- Job: hold a rubber buffer that stops a travelling carriage at the end of its rail.
- Datum: lower edge of a 30 mm square aluminium tube (z = 0, up) and the outer face of the carrier's front wall (y = 0, inward).
- The tube's side face has two 4.5 mm holes at y = 85 and 145, z = 15. A screwdriver reaches them from inside the tube, through its far wall.
- Buffer: 20 mm across, with an M6 stud 10 mm long; its axis is at y = 70, z = −15, square to the tube's side.
- A crate rests on the tube's top at z = 30. A second tube runs below, from y = 38 to 58.
- Load: about 400 N along the buffer's axis, toward the tube.
- Outdoors, dusty, sometimes wet.
- 20 a year.

The buffer hangs 15 mm below the tube that has to hold it, so the lug is a flat plate against the tube's side, with a foot reaching down. The blow presses it onto the tube, and the screws only stop it from tilting.

I cut it by laser from 10 mm 6061-T6. That thickness gives the M6 stud its full 10 mm of thread, so no nut is needed behind. The two M4 holes are tapped too, since the screws come from inside the tube.

At the tube's edge the moment is 400 N × 15 mm = 6 Nm. Even if only the foot's 24 mm width carried it, the stress would be 15 MPa.

The plate starts at y = 60, 2 mm clear of the lower tube, and ends at z = 28, 2 mm under the crate. From the foot its lower edge slopes up to the tube's edge at y = 155. Corners are rounded to 2 mm.

The model, in FreeCAD:

```python
"""Buffer lug. Holds a buffer square in the way of the carriage's back roller.
Heights count from the floor here: the tube's lower edge, z = 0 in the brief, is at z = 622. x = 0 is the middle of the plate's thickness"""

import FreeCAD as App
import Part
from FreeCAD import Vector

SHEET = 3
CARRIER_Z = 599
STRINGER, STRINGER_Y = 20, 48
BEARER_Z = CARRIER_Z + SHEET + STRINGER
BEARER = 30
BEARER_SIDE_YS = (85, 145, 205)
BUFFER_Z = 607
PLATE = 10
KEEPER_D = 24
ALONG_X = Vector(1, 0, 0)


def holes(shape, points, d, start, end):
    rounds = [Part.makeCylinder(d / 2, end - start, Vector(start, y, z), ALONG_X) for y, z in points]
    return shape.cut(rounds)


def prism(points, start, end, radius):
    outline = Part.makePolygon([Vector(start, y, z) for y, z in points + points[:1]])
    solid = Part.Face(outline).extrude(ALONG_X * (end - start))
    corners = [e for e in solid.Edges if e.BoundBox.XLength > (end - start) / 2]
    return solid.makeFillet(radius, corners)


BACK_ROLLER_Y = STRINGER_Y + (STRINGER + KEEPER_D) / 2
LUG_SCREWS = [(y, BEARER_Z + BEARER / 2) for y in BEARER_SIDE_YS[:2]]

front, back, foot = BACK_ROLLER_Y - 10, LUG_SCREWS[1][0] + 10, BUFFER_Z - 10
lug = prism([(front, foot), (front + 24, foot), (back, BEARER_Z), (back, BEARER_Z + BEARER - 2), (front, BEARER_Z + BEARER - 2)], -PLATE / 2, PLATE / 2, 2)
lug = holes(lug, LUG_SCREWS, 4, -PLATE, PLATE)
lug = holes(lug, [(BACK_ROLLER_Y, BUFFER_Z)], 6, -PLATE, PLATE)

result = lug
Part.show(result)
```
